- Carries one motor of a 220 mm racing quadcopter; 8,000 a year.
- Datum: frame centre, x right, y forward. For the front right corner the motor axis is at (68.2, 86.3).
- Two M3 screws, at (15.25, 15.25) and (20.5, 20), hold it between two flat plates, which have a 6 mm hole at the centre.
- The neighbouring arms lie beyond the lines x = 0 and y = 0.
- The same part must serve all four corners.
- Motor: up to 28 mm across, M3 holes on 16 to 19 mm circles, shaft end needing 7 mm clear.
- Load: 12 N upward at the motor, with at most 1.5 mm of rise in flight. Crashes hit the tip from any side.
- The first kits are low-cost sets for bench fitting and don't fly. Flying kits use the same drawing.

Thrust acts 81.7 mm beyond the outer screw. A 10 x 4 mm shank then rises 0.8 mm in carbon-epoxy (50 GPa) and 4.8 mm in phenolic laminate (8.5 GPa). Bench sets don't fly, so they are routed from cheap 4 mm phenolic. Flying arms must be carbon-epoxy, cut by the same program lengthwise with the weave.

The screws are only 7.1 mm apart and would let the arm swing in a crash. The root therefore fills its corner to 0.05 mm from both centre lines and butts against its neighbours.

The arm is flat with plain motor slots, so it works either way up and fits every corner. Four 3.2 mm slots take M3 screws on 16 to 19 mm circles, and an 8 mm hole clears the shaft. The tip reaches 25.6 mm past the motor axis, 11.6 mm beyond the motor's edge, so in an end-on crash it hits before the motor does. A window lightens it.

CAD program (build123d, mm):

```python
"""Arm. Straight shank with a lobed motor pad and a crash tip; its root butts against both neighbours, so that it can't swing.

Origin on the motor axis at the lower face, x toward the tip; points of the frame's plan are converted by to_arm.
"""

import math
from build123d import *

WHEELBASE = 220
MOTOR_ANGLE = 38.3  # of the motor diagonals, from the fore-aft line
POST_X, POST_Y = 20.5, 20  # outer screw
STACK_PITCH = 30.5  # standard pattern of 36 mm flight controllers and speed controllers
BOLT_HOLE = 3.2  # M3 clearance
LEAD_IN = 0.3  # on the bolt holes
CENTRE_HOLE = 6  # lightening hole through both centre plates and the arm roots
ARM_T = 4
MOTOR_X = WHEELBASE / 2 * math.sin(math.radians(MOTOR_ANGLE))
MOTOR_Y = WHEELBASE / 2 * math.cos(math.radians(MOTOR_ANGLE))
ARM_HEADING = math.degrees(math.atan2(MOTOR_Y - POST_Y, MOTOR_X - POST_X))  # from the outer screw to the motor
ARM_W = 10
PAD_SIDE = [(-14.3, ARM_W / 2, 20), (-6.4, 12.6, 2), (-2.1, 8.7, 3), (7.7, 12.6, 3), (12.7, 6.8, 5)]
PAD_TIP = (30.5, 0, 2.7)
TIP_WINDOW = [(20, 0, 1.1), (8.6, 4.2, 1.1), (9.2, 0, 9)]
MOTOR_HOLE = 8
MOTOR_PATTERN = (16, 19)  # standard M3 pattern of 22xx and 23xx motors
MOTOR_SLOT_W = 3.2
ROOT_GAP = 0.1  # between the butting roots of neighbouring arms
ROOT_HEEL, ROOT_FILLET, ROOT_EDGE_R = 7, 4, 0.5


def flipped(side):
    """The same corners mirrored across the arm's long axis."""
    return [(x, -y, r) for x, y, r in reversed(side) if y]


def outline(corners):
    """A face within straight edges and rounded corners."""
    with BuildSketch(mode=Mode.PRIVATE) as sketch:
        with BuildLine():
            FilletPolyline([c[:2] for c in corners], radius=[c[2] for c in corners], close=True)
        make_face()
    return sketch.sketch


def four(x, y):
    """Front right, front left, rear left, rear right."""
    return [(x, y), (-x, y), (-x, -y), (x, -y)]


def at_level(z, points):
    return [(x, y, z) for x, y in points]


def to_arm(x, y):
    """A point of the frame's plan, in the front right arm's coordinates."""
    point = Vector(x - MOTOR_X, y - MOTOR_Y).rotate(Axis.Z, -ARM_HEADING)
    return point.X, point.Y


def arm_edge_x(y, side):
    """Where the front right arm's outer (1) or inner (-1) edge crosses y."""
    heading = math.radians(ARM_HEADING)
    return POST_X + (y - POST_Y) / math.tan(heading) + side * ARM_W / 2 / math.sin(heading)


POSTS = four(POST_X, POST_Y)
STUDS = four(STACK_PITCH / 2, STACK_PITCH / 2)
ARM_BOLTS = [to_arm(*POSTS[0]), to_arm(*STUDS[0])]

butt = ROOT_GAP / 2
root = [(arm_edge_x(ROOT_HEEL, -1), ROOT_HEEL, ROOT_FILLET), (butt, ROOT_HEEL, ROOT_EDGE_R), (butt, butt, 0), (arm_edge_x(butt, 1), butt, ROOT_EDGE_R)]
with BuildPart() as arm:
    with BuildSketch():
        add(outline([PAD_TIP, *reversed(PAD_SIDE), *[(*to_arm(x, y), r) for x, y, r in root], *flipped(PAD_SIDE)[::-1]]))
        with Locations(to_arm(0, 0)):
            Circle(CENTRE_HOLE / 2, mode=Mode.SUBTRACT)
        add(outline(TIP_WINDOW + flipped(TIP_WINDOW)), mode=Mode.SUBTRACT)
        Circle(MOTOR_HOLE / 2, mode=Mode.SUBTRACT)
        with PolarLocations(sum(MOTOR_PATTERN) / 4, 4, start_angle=45):
            SlotCenterToCenter((MOTOR_PATTERN[1] - MOTOR_PATTERN[0]) / 2, MOTOR_SLOT_W, mode=Mode.SUBTRACT)
    extrude(amount=ARM_T)
    with Locations(*at_level(ARM_T, ARM_BOLTS)):
        CounterSinkHole(BOLT_HOLE / 2, BOLT_HOLE / 2 + LEAD_IN, counter_sink_angle=90)

result = arm.part
```
